Please design the horizontal shelf through which an air spring lifts the heavy base of a vibration test machine. Measure from the face of the upright back plate to which it is welded, and from the middle of its width.

The spring's 200 mm end plate presses on the underside, centred 148 mm out. It has two M10 threads, 62 mm either side of centre across the width. Its M14 air port lies 119 mm out on the centre line, and a fitting with a 19 mm hexagon must be screwed in from above. Two upright gussets, 15.9 mm thick and 267 mm long, are welded on top at 131 mm either side. Damper bodies pass both ends of the shelf; 300 mm is free between them.

The load is 12 kN upward, and varies by about 2.5 kN as the base swings. The machine stands indoors. We need 144 a year.

The shelf is a flat plate welded on three lines, so it is laser-cut from 19.05 mm S235. At 294 mm wide it extends 8 mm beyond each gusset for the weld and stays 3 mm clear of each damper. Its 269 mm length ends just past the gussets.

A 108 × 56 mm window with 10 mm corners lets the air fitting and a spanner through. It also makes the weakest section. Between the gussets 12 kN bends the plate with about 490 N m. The 161 mm left beside the window has a section modulus of 9700 mm³, so the stress is 50 MPa, or 60 MPa at the peak of the swing, well within S235.

The two 11 mm screw holes are countersunk on top, so the heads lie flush.

The model, in CadQuery:

```python
"""Bracket shelf. x runs outward from the machine's middle, so the back plate's face is at x = 787.4; the underside is z = 0."""

import cadquery as cq

T19 = 19.05
T25 = 25.4
CLEARANCE = 11  # M10
SUNK_HEAD = 22.4  # ISO 10642 M10

STACK = 1524
ISOLATOR_R = 935
ISOLATOR_SCREW_U = 62
BRACKET_W = 294
SHELF_L = 269
SHELF_IN = STACK / 2 + T25
SHELF_WINDOW, SHELF_WINDOW_R = (108, 56), 920

window = (
    cq.Workplane("XY", origin=(SHELF_WINDOW_R, 0, 0))
    .rect(*SHELF_WINDOW)
    .extrude(T19)
    .edges("|Z")
    .fillet(10)
)

shelf = (
    cq.Workplane("XY", origin=(SHELF_IN, 0, 0))
    .box(SHELF_L, BRACKET_W, T19, centered=(False, True, False))
    .cut(window)
    .faces(">Z")
    .workplane(origin=(ISOLATOR_R, 0, T19))
    .pushPoints([(0, -ISOLATOR_SCREW_U), (0, ISOLATOR_SCREW_U)])
    .cskHole(CLEARANCE, SUNK_HEAD, 90)
)

result = shelf
```
